Twenty-six rollers, 5 x 8, run between a 51 eccentric on an input shaft and the 61 bore of a disc. Please design what keeps them apart and parallel. The shaft turns at 2,000 rpm in grease, with the housing at up to 50 °C.

There is 11 mm of length for it between its neighbours, which also stop it endways. The rollers are put in from outside before the row goes onto the shaft, and the filled row is handled by itself, so no roller may fall out inward or outward. It carries no working load beyond pushing the rollers along. We need 1,200 a year, and tooling should stay simple.

The filled row must hold together in the hand, so the windows have to give and spring back. That suits a moulded PA6-GF30 cage.

Closed windows normally need slides in the mould. Here the cage is split by radius into two combs that share their bars. The inner comb has its end ring at one end, the outer comb at the other, so each side of every window can be formed by a straight pull, with 0.55 degrees of draft.

The cage is 10.8 wide, 0.1 clear at each end, and stays about 0.25 off both tracks. Windows are 0.15 larger than the rollers, which leaves end rings 1.3 thick. The inner comb wraps under each roller and stops it falling inward. On the outside, lips at the end ring stand 4.92 apart, 0.08 less than the roller, so it snaps in and stays. The free ends of the bars stop 0.5 inside the window, clear of the rings.

The part in CadQuery (millimetres):

```python
"""Eccentric cage."""

import math
import cadquery as cq

CAM_D = 51
LONG_L = 8
CAM_ROLLER_D, CAM_ROLLERS = 5, 26
CAM_CAGE_W = 10.8
CAGE_GAP, POCKET_PLAY, DRAFT = 0.25, 0.15, 0.55
SNAP = 0.08  # at their end ring, a window's outer lips are so much closer than its roller is thick
BAR_SHORT = 0.5  # a bar's free end stays so far inside the window, clear of the other comb's end ring


def section(corners):
    """Half a turned section, from (diameter, z) corners."""
    return cq.Workplane("XZ").polyline([(d / 2, z) for d, z in corners]).close()


def cage_band(track, width, heights, ends):
    """A band of a cage between two heights over the track and two ends; it widens toward +z by the draft."""
    (low, high), (z0, z1) = heights, ends
    return [(track + 2 * h + (2 * z - width) * math.tan(math.radians(DRAFT)), z) for h, z in ((low, z0), (high, z0), (high, z1), (low, z1))]


track = CAM_D
width = CAM_CAGE_W
count = CAM_ROLLERS
d = CAM_ROLLER_D
length = LONG_L

pitch_r, rim, pocket = (track + d) / 2, (width - length - POCKET_PLAY) / 2, d + POCKET_PLAY
windows = cq.Workplane("XY").workplane(offset=rim).polarArray(pitch_r, 0, 360, count)
pockets = windows.circle(pocket / 2).extrude(width - rim, taper=-DRAFT)
lips = windows.rect(pocket, d - SNAP).extrude(width - rim, taper=-DRAFT)

inner = (
    section(cage_band(track, width, (CAGE_GAP, d / 2), (0, width - rim - BAR_SHORT)))
    .revolve(360, (0, 0, 0), (0, 1, 0))
    .cut(pockets)
)

# the outer comb has its end ring at the top, so its windows widen downward
body = (
    section(cage_band(track, width, (d / 2, d - CAGE_GAP), (rim + BAR_SHORT, width)))
    .revolve(360, (0, 0, 0), (0, 1, 0))
    .cut(pockets.mirror("XY", (0, 0, width / 2)))
    .cut(lips.mirror("XY", (0, 0, width / 2)))
    .union(inner)
)

result = body
```
